Tools bolt to this last rotating piece of a robot wrist. Measured forwards from the wrist's tilt axis, the tool face is at 135 mm: 100 mm across, six M10 on an 80 mm circle, a 50 H7 recess and an 8 H7 pin hole on the same circle. Opposite the pin, 8 mm behind the face, the rim takes a 6 mm gauge pin. The housing ends at 116 mm. Taper roller bearings sit at 88–107 mm (40 mm bore) and 32–49 mm (30 mm bore), with a 10 mm spacer ahead of the rear one, at 49–59 mm. A 50 mm lip seal runs at 108–116 mm. A bevel wheel at −33 to −17 mm, with a 26-tooth spline of module 1, is held by an M8 end screw. A 48.5 mm spacer and a 0.5 mm shim fill the room between the wheel and the rear bearing. The load is 40 kg, 200 mm ahead of the face, and 160 N m of torque. 1,000 a year.

Flange and shaft are one piece, turned from quenched and tempered 42CrMo4 bar, so no joint lies between tool and bearings. The diameters fall towards the rear, and every part slides on from there: 50 mm for the seal, 40.01 and 30.01 mm for the bearings, 28 mm over the spline. Bearing seats and seal track are ground.

A 36 mm section between the bearings makes the shoulder at 59 mm for the spacer, whose length sets the preload. At the front bearing, 392 N × 0.24 m gives about 15 MPa in bending. The weakest place in torsion is the 23 mm neck where the spline cutter runs out, with 67 MPa at 160 N m.

The spline ends 0.5 mm inside the bevel wheel's back, so the end screw's washer clamps the wheel and not the shaft. The flange is 16 mm thick, and the M10 threads go right through. The recess is 8 mm deep.

The part in CadQuery (millimetres):

```python
"""Tool flange."""

import math
import cadquery as cq

LEFT = (0, 1, 0)
UP = (0, 0, 1)
DOWN = (0, 0, -1)
DRILL_POINT = 140
LEAD = 0.5  # lead-in chamfers
K5 = 0.01  # bearing seats on shafts stand this much over their size

HAND = 135
MODULE, TEETH, SPLINE_WIDTH = 1, 26, 15.5
SPLINE_TIP = MODULE * (TEETH + 2)
BACKLASH = 0.06  # of the module
TAIL_BEARING_X = 32
BEVEL_FACE = 17
TAIL_CUP_X = TAIL_BEARING_X + 17
PRELOAD_SPACER = 10
START = -BEVEL_FACE - SPLINE_WIDTH


def polar(radius, angle):
    return radius * math.cos(angle), radius * math.sin(angle)


def drilled(at, out, d, depth, core, deep):
    """A tapped or reamed hole, with the drill that goes first."""
    tip = deep + core / 2 / math.tan(math.radians(DRILL_POINT / 2))
    hole = (
        cq.Workplane("XZ")
        .polyline([(0, 0), (d / 2, 0), (d / 2, -depth), (core / 2, -depth), (core / 2, -deep), (0, -tip)])
        .close()
        .revolve(360, (0, 0, 0), (0, 1, 0))
    )
    return hole.val().moved(cq.Location(cq.Plane(at, (1, 0, 0), out)))


def flank():
    """Points (radius, half angle of the tooth) of a 20 degree involute: root, top of its bevel, foot of the flank, its middle, tip."""
    pitch, pressure = MODULE * TEETH / 2, math.radians(20)
    base = pitch * math.cos(pressure)

    def involute(r):
        a = math.acos(min(base / r, 1))
        return math.tan(a) - a

    def half(r):
        return (math.pi / 2 - BACKLASH) / TEETH + involute(pitch) - involute(r)

    root, foot = pitch - 1.25 * MODULE, max(base, pitch - MODULE)
    bevel, tip = root + 0.22 * MODULE, pitch + MODULE
    return [(root, half(foot) + 0.22 * MODULE / root), (bevel, half(bevel)), (foot, half(foot)), (pitch, half(pitch)), (tip, half(tip))]


def tooth_gaps(low):
    """What is cut from the blank around the spline; one tooth is centred on +x."""
    points = flank()
    gaps = cq.Workplane("XY", origin=(0, 0, low)).circle(SPLINE_TIP / 2 + 2)
    for k in range(TEETH):
        middle = 2 * math.pi * k / TEETH
        rise = [polar(r, middle - a) for r, a in points]
        fall = [polar(r, middle + a) for r, a in points]
        gaps = gaps.lineTo(*rise[0]) if k else gaps.moveTo(*rise[0])
        gaps = (
            gaps.lineTo(*rise[1])
            .lineTo(*rise[2])
            .threePointArc(rise[3], rise[4])
            .lineTo(*fall[4])
            .threePointArc(fall[3], fall[2])
            .lineTo(*fall[1])
            .lineTo(*fall[0])
        )
    return gaps.close().extrude(SPLINE_WIDTH)


tail_seat = (30 + K5) / 2
nose_seat = (40 + K5) / 2
tail_end = TAIL_CUP_X + PRELOAD_SPACER

# half section (radius, z)
profile = [
    (0, START),
    (SPLINE_TIP / 2 - LEAD, START),
    (SPLINE_TIP / 2, START + LEAD),
    (SPLINE_TIP / 2, -BEVEL_FACE),
    (11.5, -BEVEL_FACE),
    (11.5, -3),
    (14.9, -3),
    (14.9, TAIL_BEARING_X - 1),
    (tail_seat, TAIL_BEARING_X - 1 + 2 * LEAD),
    (tail_seat, tail_end),
    (18 - LEAD, tail_end),
    (18, tail_end + LEAD),
    (18, 86),
    (nose_seat - LEAD, 86),
    (nose_seat, 86 + LEAD),
    (nose_seat, 107),
    (25 - LEAD, 107),
    (25, 107 + LEAD),
    (25, 119),
    (50 - LEAD, 119),
    (50, 119 + LEAD),
    (50, HAND - LEAD),
    (50 - LEAD, HAND),
    (25 + LEAD, HAND),
    (25, HAND - LEAD),
    (25, HAND - 8),
    (0, HAND - 8),
]

wheel = cq.Workplane("XZ").polyline(profile).close().revolve(360, (0, 0, 0), (0, 1, 0))
wheel = wheel.cut(tooth_gaps(START))

# M10 tool taps, through the flange
wheel = (
    wheel.copyWorkplane(cq.Workplane("XY", origin=(0, 0, HAND)))
    .polarArray(40, 0, 360, 6)
    .hole(10, 19)
)

TOOL_DOWEL = drilled((0, -40, HAND), UP, 8, 9, 7.8, 9.5)  # opposite the calibration hole
FLANGE_END_TAP = drilled((0, 0, START), DOWN, 8, 16, 6.8, 18.5)
# At zero the calibration holes of a joint lie in one plane with the axis, and take the pins of the calibration gauge
FLANGE_SYNC = drilled((0, 50, HAND - 8), LEFT, 6, 7, 5.8, 7.5)

result = wheel.cut(TOOL_DOWEL).cut(FLANGE_END_TAP).cut(FLANGE_SYNC)
```
